A low barrier round a machine cart hangs between four corner posts; 240 posts are needed a year.

Measured from the post's axis and its foot:
- It stands on a 20 mm structural steel deck and must be at least 450 mm high.
- Two barrier panels meet at it, at right angles. Their tabs bear on faces 25 mm from the axis.
- One panel's M8 screws cross the post 107 and 302 mm up, the other's 93 and 288 mm up. Each screw line runs 13 mm off the axis, towards its own panel.
- Every screw passes through a 12 mm sleeve that takes the clamping force.
- Somebody may lean on the top with 500 N from any side.
- A pressed steel cap covers the open top. Its skirt slips 10 mm down over the outside of the post, and it is welded on.
- Dry workshop with metal dust.

The tabs fix the width at 50 mm, so standard square tube suits. S235 welds straight to the deck, and the post needs only a saw cut and a drilling jig.

With a 2.5 mm wall and rounded corners the section modulus is 6,780 mm³. At 497 mm height, 500 N gives 500 x 497 / 6,780 = 37 MPa at the foot. The lowest holes, 93 mm up, weaken the tube where the moment is smaller, and the stress there is about the same. S235 yields at 235 MPa.

The four cross holes are 12.2 mm and go through both walls, so the 12 mm sleeves slip in and the screws cannot crush the tube. Neighbouring screw lines are 14 mm apart in height, which leaves 2 mm between the crossing sleeves. Inside, a sleeve clears the wall by 3.5 mm.

The part in CadQuery (millimetres):

```python
"""Fence post."""

import cadquery as cq

POST = (50, 2.5, 5)
POST_HIGH = 497
TAB_Z = ((107, 302), (93, 288))
TAB_IN = 13


def square_tube(section, length):
    side, wall, r = section
    inside = side - 2 * wall
    bore = cq.Workplane("XY").rect(inside, inside).extrude(length).edges("|Z").fillet(r - wall)
    return cq.Workplane("XY").rect(side, side).extrude(length).edges("|Z").fillet(r).cut(bore)


FENCE_SPACER = (8.4, 12, POST[0])


def make_fence_post():
    post = square_tube(POST, POST_HIGH)
    for plane, heights in zip(("XZ", "YZ"), TAB_Z):
        holes = (
            cq.Workplane(plane)
            .pushPoints([(TAB_IN, z) for z in heights])
            .circle((FENCE_SPACER[1] + 0.2) / 2)
            .extrude(POST[0], both=True)
        )
        post = post.cut(holes)
    return post


result = make_fence_post()
```
